On each side of a pool cleaner's lid, fingers need a hold while the thumb works a latch above, and the same piece takes knocks from pool walls when the machine, 16 kg with the water in it, arrives at about 0.3 m/s. It lies on a shoulder bowed to a 250 mm radius and drafted by 1 degree; from the top of that bow, three 4.8 mm holes stand at -57.5, -15.5 and 26.5 mm along it, at one height, and run parallel through its 3 mm wall. The shoulder runs from -84 to 57 mm and rises 17 mm above the holes, with its upper edge rounded to 9 mm, and nothing may stand out more than 20 mm. It sees sun and chlorine, must go on from outside without tools, and 40,000 are made a year.

At 0.3 m/s, 16 kg brings only 0.7 J, so a hollow moulding is enough. ASA keeps its colour and toughness in the sun.

The handle is about 123 mm long and stands 12 mm out. It is 27 mm high in the middle and 15 mm at the ends, with bevelled outer edges. Its back follows the bowed shoulder, but stands about 1.4 mm off along the top of its middle, where the shoulder's edge rounds away.

Walls are 2.2 mm thick. Three bosses stand behind the shoulder's holes, with four 1.8 mm ribs between them to carry a knock to the lid. The bosses have blind holes 9.3 mm deep for bought double fir-tree clips. The clips are pushed into the handle first, then all three snap through the shoulder at once. No hole shows on the outer face.

The part in CadQuery (millimetres):

```python
"""Side handle, built in place on the right shoulder.

x runs outward from the lid's middle, and the top of the shoulder's bow lies at x = 195, y = 0; z runs up from the holes' height.
"""

from math import radians, sqrt, tan
import cadquery as cq

RIB = 1.8
DRAFT = 1
RIB_DRAFT = 0.6
SHOULDER_X = 195
SHOULDER_BOW_R = 250
BUMPER_Y = -15.5
BUMPER_L = 123
BUMPER_H = 27
BUMPER_END_H = 15
BUMPER_T, BUMPER_WALL, BUMPER_BEVEL, BUMPER_PITCH = 12, 2.2, 3, 42
BUMPER_CLIPS = [BUMPER_Y + k * BUMPER_PITCH for k in (-1, 0, 1)]
TREE_HOLE = 4.8
TREE_L = 9.5


def slope(angle):
    return tan(radians(angle))


def peg(y, d, z0, z1):
    """A round post out of the shoulder at y, from z0, where it is d across, that narrows toward z1."""
    end_r = d / 2 - abs(z1 - z0) * slope(RIB_DRAFT)
    return (
        cq.Workplane("XY", origin=(shoulder_x(y), y, 0))
        .polyline([(z0, 0), (z0, d / 2), (z1, end_r), (z1, 0)])
        .close()
        .revolve(360, (0, 0, 0), (1, 0, 0))
    )


def block(y, w, h, z0, z1):
    """A block out of the shoulder at y, w by h at z0, that narrows toward z1."""
    lean = abs(z1 - z0) * slope(RIB_DRAFT)
    return (
        cq.Workplane("YZ", origin=(shoulder_x(y) + z0, y, 0))
        .rect(w, h)
        .workplane(offset=z1 - z0)
        .rect(w - 2 * lean, h - 2 * lean)
        .loft(ruled=True)
    )


def shoulder_x(y):
    return SHOULDER_X - SHOULDER_BOW_R + sqrt(SHOULDER_BOW_R**2 - y**2)


def shoulder_drum(grown):
    """The shoulder's bowed wall as an upright drum, about the side handle's height."""
    base = cq.Plane(origin=(SHOULDER_X - SHOULDER_BOW_R, 0, -60), xDir=(-1, 0, 0), normal=(0, 0, 1))
    return cq.Workplane(base).circle(SHOULDER_BOW_R + grown).extrude(120)


BUMPER_GAP = BUMPER_H / 2 * slope(DRAFT) - 0.03  # it bears on the drafted shoulder along its lower edge


def bumper_body(inset):
    """The side handle as a full bar, or the room inside it."""
    sections = []
    for x, lean in ((SHOULDER_X - 20, -0.8), (SHOULDER_X + 20, 1)):
        half, end, middle = (size / 2 - inset - lean for size in (BUMPER_L, BUMPER_END_H, BUMPER_H))
        sections.append(
            cq.Workplane("YZ", origin=(x, 0, 0))
            .moveTo(BUMPER_Y - half, -end)
            .threePointArc((BUMPER_Y, -middle), (BUMPER_Y + half, -end))
            .lineTo(BUMPER_Y + half, end)
            .threePointArc((BUMPER_Y, middle), (BUMPER_Y - half, end))
            .close()
            .val()
        )
    return (
        cq.Workplane(obj=cq.Solid.makeLoft(sections, True))
        .intersect(shoulder_drum(BUMPER_T - inset))
        .faces(">X")
        .edges()
        .chamfer(BUMPER_BEVEL - 0.6 * inset)
    )


ribs = [at + k * BUMPER_PITCH / 3 for at in BUMPER_CLIPS[:2] for k in (1, 2)]
inside = cq.Workplane()
for y in BUMPER_CLIPS:
    inside = inside.union(peg(y, TREE_HOLE + 2 * RIB, BUMPER_T + 2, -3))
for y in ribs:
    inside = inside.union(block(y, RIB, 2 * BUMPER_H, BUMPER_T + 2, -3))
inside = inside.intersect(bumper_body(1))

handle = (
    bumper_body(0)
    .cut(bumper_body(BUMPER_WALL))
    .union(inside)
    .cut(shoulder_drum(BUMPER_GAP))
)
for y in BUMPER_CLIPS:
    handle = handle.cut(peg(y, TREE_HOLE + 0.1, -2, TREE_L))

result = handle
```
